A removable deck closes the top of a robot's steel cabinet. Three hand screws, M6 x 12, hold it down. We need the piece that receives each screw.

- The deck is 6 mm thick and rests on a steel hoop, 4 mm thick and 40 mm high, that runs round the inside of the cabinet.
- Taking the hoop's inner face as datum, the two front screws stand 37 mm in and the rear one 14 mm in.
- The receiving face must be level with the hoop's top edge.
- If the 120 kg that the deck carries rested on the three screw places alone, each would carry 400 N.
- The deck comes off for service, so the threads are used repeatedly.
- One design should serve all three places: 300 a year.

One tab can serve both distances if it has both threads, so I put M6 holes at 14 and 37 mm from the welded end. Each place uses one and leaves the other empty.

The tab is 50 x 24 x 6 mm, cut from S235 by laser, then bevelled at the welded end, and drilled and tapped in a jig. It is welded to the hoop's inner face with its top level with the hoop, so the deck lies flat on both. A 12 mm screw through the 6 mm deck fills the full 6 mm of thread.

At the weld, 400 N on a 37 mm lever gives 14.8 N m. The section modulus is 24 x 6² / 6 = 144 mm³, so the stress in the tab is 103 MPa. At the nearer hole it is about 85 MPa. The free corners have a 6 mm radius, since hands reach past them when the deck is off.

A square welded end would not hold well enough. Its top is level with the hoop, so there is no corner for a fillet where the load pulls, and a bead left proud would lift the deck. Fillets of 3 mm throat along the underside and both sides alone have a section modulus of about 65 mm³. They would see 228 MPa, over the 208 MPa usually allowed for fillets in S235. So the top edge of the welded end has a 3 mm x 45° bevel over the full 24 mm. The bevel is filled with weld and ground flush, and a fillet of 3 mm throat runs along the underside. The two welds lie about 4.5 mm apart, so each takes 3.3 kN, which is about 46 MPa over the 24 x 3 mm of the filled bevel.

The part in CadQuery (millimetres):

```python
"""Latch tab."""

import cadquery as cq

TAB, TAB_HOLES = (50, 24, 6), (14, 37)  # takes a latch screw
WELD_BEVEL = 3  # along the top of the welded end; filled with weld and ground flush

tab = (
    cq.Workplane("XY")
    .box(*TAB, centered=(False, True, False))
    .edges("|Z and >X")
    .fillet(6)
    .faces(">Z")
    .edges("<X")
    .chamfer(WELD_BEVEL)
    .faces(">Z")
    .workplane(origin=(0, 0, TAB[2]))
    .pushPoints([(x, 0) for x in TAB_HOLES])
    .hole(6)
)

result = tab
```
